Two pin heads stand out on the inner face of a wheelchair's frame bracket, beside the user's leg, and need a smooth cover. From the point midway between them, the heads lie 23 mm either way; they are 21 mm across and stand 4.3 mm high. The bracket is 25.4 mm thick. On the line square to the heads it has two through slots, centred 21.5 mm either side, each 20 mm wide along that line and 34 mm long. Behind the slots, moving parts begin 6 mm beyond its far face. The cover bears no load but knocks from a knee, and must come off by hand tool to reach the pins, without screws. We make 400 a year.

For 400 small covers with clips a moulding tool is hard to justify, so this is printed in PA12 powder, which also bends well enough to snap.

It is a round cap, 74 mm across and 6.2 mm high with a rounded edge. Inside it is 69 mm wide and 4.7 mm deep, which clears the heads by 1 mm at the side and 0.4 mm above.

Two clips, 6 mm wide, reach through the slots and catch on the bracket's far edge. They end 4.3 mm beyond it, short of the moving parts. Each barb overlaps the edge by 1 mm; over some 26 mm of length this strains the clip by about 0.8%, which PA12 bears. The barbs slope on both sides, so they let go again when the rim is prised at one of two notches, which lie in line with the clips.

Clips alone, with barbs that overlap by 0.5 mm, would let the cover come off by itself. They have 0.6 mm of play toward the slots' outer sides, so a sideways knock could free one barb. Nothing would keep the round cap from turning either, and at about 18° both barbs would slip out through the slots' rounded ends. So a rib stands under the roof on both sides of each pin head, toward the clips, 4 mm high, 2 mm thick and 0.3 mm clear of the head. The cap can then shift toward a clip by only 0.3 mm and turn by less than 1°, and of the barbs' 1 mm some 0.7 mm of overlap remains at worst.

The model, in CadQuery:

```python
"""Knee cover. Lies over the pin heads on the bracket's inner face. Its two clips reach through the bracket; their sloped barbs let go when it is prised at a notch."""

import cadquery as cq

FRAME_T = 25.4

KNEE_EYE_AT = 21.5
KNEE_EYE_D = 20
PIN_AT, PIN_HEAD_D = 23, 21

r, end = KNEE_EYE_AT + KNEE_EYE_D / 2 - 0.6, -FRAME_T + 0.1
clip = (
    cq.Workplane("XZ")
    .polyline([(r - 6, 5), (r - 4.4, 0), (r - 2.6, end - 4.4), (r - 0.4, end - 4.4), (r + 1.6, end - 1.7), (r + 1.6, end - 1.3), (r, end), (r, 5)])
    .close()
    .extrude(3, both=True)
)
ribs = (
    cq.Workplane("XY", origin=(0, 0, 0.7))
    .rarray(2 * (PIN_HEAD_D / 2 + 1.3), 2 * PIN_AT, 2, 2)
    .rect(2, 12)
    .extrude(4.5)
)
notches = cq.Workplane("XY").pushPoints([(-37, 0), (37, 0)]).rect(10, 10).extrude(1.5)

cover = (
    cq.Workplane("XY")
    .circle(37)
    .extrude(6.2)
    .faces(">Z")
    .edges()
    .fillet(3)
    .cut(cq.Workplane("XY").circle(34.5).extrude(4.7))
    .cut(notches)
    .union(clip)
    .union(clip.mirror("YZ"))
    .union(ribs)  # up into the roof; beside the pin heads they keep the cap from shifting and turning off its barbs
)

result = cover
```
